Behind the carriage of a router sit a servo, a small circuit board and a valve, between a shelf and a roof. They need a cover against chips, and the cover also tows a cable chain.

Datum: shelf underside, spindle line, rear face of the carriage plate. Shelf and roof are 15 thick and reach from 200 left to 160 right and 272 back; the roof's top is 350 up. Their side edges have M6 threads at mid-thickness, 30 and 170 back.

The chain arrives from the left, centred 116 up and 223 back. Its opening is 50 deep and 28 high, and its bracket has two M5 screws 144 up, 213 and 233 back. It tugs with up to 50 N. The servo stands 40 right of the spindle line and needs air between 170 and 280 up. The cover must come off to the rear for service. 20 a year.

Shelf and roof already close the bottom and top, so the cover only needs a back and two sides: one U of 2 mm sheet steel, laser-cut and bent twice. That suits 20 a year, as it needs no tool of its own.

It is 365 wide outside and so 361 inside, half a millimetre more than the shelf on each side. At 360 inside, just the width of the shelf, there is no play for paint or for the 0.5 mm by which bends stray, and the cover may not go on. The screws draw the sides in. The sides are 276 deep, so the back stands 2 behind the shelf's edge and the bend's inner radius doesn't foul the corners. Eight 6.6 holes meet the threads in shelf and roof.

With a window closed round the cables and air hose, the cover doesn't come off for service. The spindle's cores and a second servo's cable run on through the roof, the latter by an 18 mm hole that its plug doesn't pass. So the window is open forward to the side's front edge, as a slot 28 high. A strip of the same sheet, 192 x 60, covers the slot in front of the chain's bracket; four M5 screws in clinch nuts, 22 above and below the slot's middle and 160 apart, hold it. The strip is a flat piece of its own, with four 5.5 holes to match. It keeps chips out and ties the side together. With the strip, the eight screws and the chain's two screws off, the cover then draws straight off to the rear, and every cable stays connected.

The chain pulls on the left side, which is held by screws above and below. The slot's rear corners are rounded. Two 6.4 holes take clinch nuts for the chain's bracket and four more those for the strip, since 2 mm is too thin for an M5 thread. Seven slots, 120 x 6, let warm air out right behind the servo.

The model, in CadQuery:

```python
"""Carriage cover. Its back lies on z = 0, 276 behind the carriage plate, and its sides reach forward; y is up, with the shelf's underside at y = 155."""

import cadquery as cq


def grid(first, second):
    return [(a, b) for a in first for b in second]


CLEAR = {3: 3.4, 4: 4.5, 5: 5.5, 6: 6.6, 8: 9, 10: 11, 12: 13.5}
CLINCH_HOLE = 6.4
GUIDE_25 = dict(height=40)
PAD_T = 12
BEAM_TUBE = (200, 200, 8)
BEAM_Y = 2550
BEAM_Z = 1160
BEAM_HALF = BEAM_TUBE[0] / 2
CARRIAGE_U = (-200, 160)
CARRIAGE_V = (-95, 505)
CARRIAGE_BACK = BEAM_Y - BEAM_HALF - PAD_T - GUIDE_25["height"]
SHELF_V = 155
SHELF_T = 15
SHELF_D = 272
ROOF_V = CARRIAGE_V[1] - SHELF_T
SHELF_LINES = (SHELF_V + SHELF_T / 2, ROOF_V + SHELF_T / 2)
COVER_T, COVER_BOLTS = 2, (30, 170)
COVER_D = SHELF_D + 2 * COVER_T
COVER_PLAY = 0.5  # on each side of the shelf, for paint and bending
STRIP_BOLTS = grid((-22, 22), (100, 260))  # of the strip over the slot: from the slot's middle, and from the cover's back
Y_MOTOR_AT = (40, 136)
Y_CHAIN = dict(w=60, h=36, r=75)
CHAIN_EAR = 10
CHAIN_BOLTS = (-10, 10)
TRAY_T = 3
Y_CHAIN_Y, Y_CHAIN_Z = 2621, BEAM_Z + BEAM_HALF + TRAY_T + Y_CHAIN["h"] / 2


def chain_window(chain):
    return chain["w"] - 10, chain["h"] - 8


left, right = CARRIAGE_U[0] - COVER_PLAY - COVER_T, CARRIAGE_U[1] + COVER_PLAY + COVER_T
width, height = right - left, CARRIAGE_V[1] - SHELF_V
w, h = chain_window(Y_CHAIN)
chain = (Y_CHAIN_Z + 2 * Y_CHAIN["r"] - BEAM_Z, CARRIAGE_BACK + COVER_D - Y_CHAIN_Y)

# sheet with both sides bent up, inner radius COVER_T
inside = (
    cq.Workplane("XY", origin=(left + COVER_T, SHELF_V, COVER_T))
    .box(width - 2 * COVER_T, height, COVER_D - COVER_T, centered=False)
    .edges("|Y and <Z")
    .fillet(COVER_T)
)
cover = (
    cq.Workplane("XY", origin=(left, SHELF_V, 0))
    .box(width, height, COVER_D, centered=False)
    .edges("|Y and <Z")
    .fillet(2 * COVER_T)
    .cut(inside)
)

side = cq.Workplane("YZ", origin=(left, 0, 0))
shelf_holes = (
    side.pushPoints(grid(SHELF_LINES, [COVER_D - y for y in COVER_BOLTS]))
    .circle(CLEAR[6] / 2)
    .extrude(width)
)

# runs out at the front edge, so the cover comes off past the cables
window = (
    cq.Workplane("XY", origin=(left, chain[0], chain[1] - w / 2))
    .box(COVER_T, h, COVER_D, centered=(False, True, False))
    .edges("|X and <Z")
    .fillet(4)
)

strip_holes = [(chain[0] + y, z) for y, z in STRIP_BOLTS]
chain_holes = [(chain[0] + Y_CHAIN["h"] / 2 + CHAIN_EAR, chain[1] + z) for z in CHAIN_BOLTS]
clinch_holes = side.pushPoints(strip_holes + chain_holes).circle(CLINCH_HOLE / 2).extrude(COVER_T)

vents = (
    cq.Workplane("XY", origin=(Y_MOTOR_AT[0], 380, 0))
    .rarray(1, 16, 1, 7)
    .slot2D(120, 6)
    .extrude(COVER_T)
)

result = cover.cut(shelf_holes).cut(window).cut(clinch_holes).cut(vents)
```
